This is the housing of a 12 W film lamp for 150 m of water (15 bar), 40 a year. Along the beam from the middle of the clamp that grips it over ±13 mm on 44 mm diameter, a 1.5 mm reflector with a 40.3 mm hole seats at 15, held by an M40 x 1.5 ring that ends at 33, and a domed window of 24.2 mm bore stands at 27 and seals on a 2 mm O-ring; the LED board, 22 mm across with M2.5 screws at x ±7 and wires at y 7, must shine over that ring. The tail takes a plug 24.8 mm across and 9 mm long with another 2 mm O-ring, a 3 mm pin 16 mm off the axis and an M40 x 1.5 ring over 14 mm of length; inside, socket and leads need 67 mm, a driver 23.8 mm across 30 mm, and the LED's wires 20 mm.

Nearly every surface is round and on one axis, so the body is turned from 6061 bar and anodised; only small holes are drilled.

The LED sits on a pedestal 24 mm across at 35 mm, 2 mm ahead of the ring, so its wide rays reach the reflector. The window slips over the pedestal and seals on its flank. Behind the LED 20 mm of metal stay solid, apart from a 4 mm hole for the wires and the LED's two screw holes. That carries the heat back: even through the O-ring groove's 21 mm, 12 W over 20 mm cost only about 4 K.

The 24 mm bore is 117 mm deep, the sum of what lies in it, which puts the tail at -102 mm. Its last 10 mm widen to a 25 mm seat, with a 20 degree lead-in that spares the O-ring.

Both M40 threads end in reliefs near the shoulders of the 44 mm body. The wall is at least 5.5 mm round the bore, except at the pin's hole, so 15 bar hardly stresses it.

The model, in FreeCAD:

```python
"""Lamp body."""

import math
import FreeCAD as App
import Part
from FreeCAD import Vector

SIDES = (-1, 1)  # the LED's screws, toward -x and +x
PITCH = {2: 0.4, 2.5: 0.45, 3: 0.5, 4: 0.7, 5: 0.8, 6: 1, 8: 1.25, 10: 1.5}  # ISO 261, coarse
CORE = {2: 1.6, 2.5: 2.05, 3: 2.5, 4: 3.3, 5: 4.2, 6: 5, 8: 6.8, 10: 8.5}  # tap drills
RELIEF = 3
RELIEF_DEPTH = 2.2
LEAD = 0.5  # lead-in chamfer
SEAL_LEAD, SEAL_LEAD_ANGLE = 2.5, 20
LAMP_D, LAMP_FRONT, LAMP_BACK = 44, 15, -88
LAMP_THREAD, LAMP_NOSE, LAMP_BORE = 40, 14, 24
LAMP_SEAT_D = 25
LAMP_SEAT_L = 10
BULKHEAD_PIN_D = 3
BULKHEAD_PIN_Y = 16
BULKHEAD_PIN_DEPTH = 6
LAMP_FACE, LED_Z, PEDESTAL_D = LAMP_FRONT + 12, LAMP_FRONT + 20, 24  # the LED stands clear of the bezel, inside the reflector
GLASS_GROOVE_Z, GLASS_GROOVE_D, LAMP_GROOVE_W = LAMP_FACE + 2.5, 21, 2.7  # the window seals on the pedestal's flank
LED_WEB = 20
LED_SCREW_X = 7
LED_THREAD = 6
LED_WIRE_Y = 7
LED_WIRE_HOLE = 4
CONE_T = 1.5
LAMP_TAIL = LAMP_BACK - LAMP_NOSE

UP, DOWN = Vector(0, 0, 1), Vector(0, 0, -1)


def half_section(*points):
    """The face that is revolved about z, through points (radius, z)."""
    corners = [Vector(r, 0, z) for r, z in points]
    return Part.Face(Part.makePolygon(corners + corners[:1]))


def revolved(face):
    return face.revolve(Vector(0, 0, 0), UP, 360)


def drilled(d, depth, origin, direction=DOWN):
    return Part.makeCylinder(d / 2, depth, origin, direction)


def tapped(d, depth, origin):
    """A blind thread, drilled three pitches deeper."""
    return [drilled(d, depth, origin),
            drilled(CORE[d], depth + 3 * PITCH[d], origin)]


def seal_grooves(starts, root_d, width, outside_d):
    return [revolved(half_section((root_d / 2, z), (outside_d / 2, z), (outside_d / 2, z + width), (root_d / 2, z + width)))
            for z in starts]


BULKHEAD_PIN_SEAT = Vector(0, BULKHEAD_PIN_Y, LAMP_TAIL)

outside, thread, seat, pedestal = LAMP_D / 2, LAMP_THREAD / 2, LAMP_SEAT_D / 2, PEDESTAL_D / 2
mouth = seat + SEAL_LEAD * math.tan(math.radians(SEAL_LEAD_ANGLE))
body = revolved(half_section((0, LAMP_TAIL + LAMP_SEAT_L), (seat, LAMP_TAIL + LAMP_SEAT_L), (seat, LAMP_TAIL + SEAL_LEAD), (mouth, LAMP_TAIL),
                             (thread - 1, LAMP_TAIL), (thread, LAMP_TAIL + 1), (thread, LAMP_BACK), (outside, LAMP_BACK),
                             (outside, LAMP_FRONT), (thread, LAMP_FRONT), (thread, LAMP_FACE - 1), (thread - 1, LAMP_FACE), (pedestal, LAMP_FACE),
                             (pedestal, LED_Z - LEAD), (pedestal - LEAD, LED_Z), (0, LED_Z)))

cuts = seal_grooves([LAMP_BACK - RELIEF, LAMP_FRONT + CONE_T], LAMP_THREAD - RELIEF_DEPTH, RELIEF, LAMP_THREAD)  # thread reliefs
cuts += seal_grooves([GLASS_GROOVE_Z], GLASS_GROOVE_D, LAMP_GROOVE_W, PEDESTAL_D)
cuts.append(drilled(LAMP_BORE, LED_Z - LAMP_TAIL, Vector(0, 0, LED_Z - LED_WEB)))
for side in SIDES:
    cuts += tapped(2.5, LED_THREAD, Vector(side * LED_SCREW_X, 0, LED_Z))
cuts.append(drilled(LED_WIRE_HOLE, LED_WEB, Vector(0, LED_WIRE_Y, LED_Z)))
cuts.append(drilled(BULKHEAD_PIN_D, BULKHEAD_PIN_DEPTH, BULKHEAD_PIN_SEAT, UP))

for tool in cuts:
    body = body.cut(tool)

result = body.removeSplitter()
Part.show(result)
```
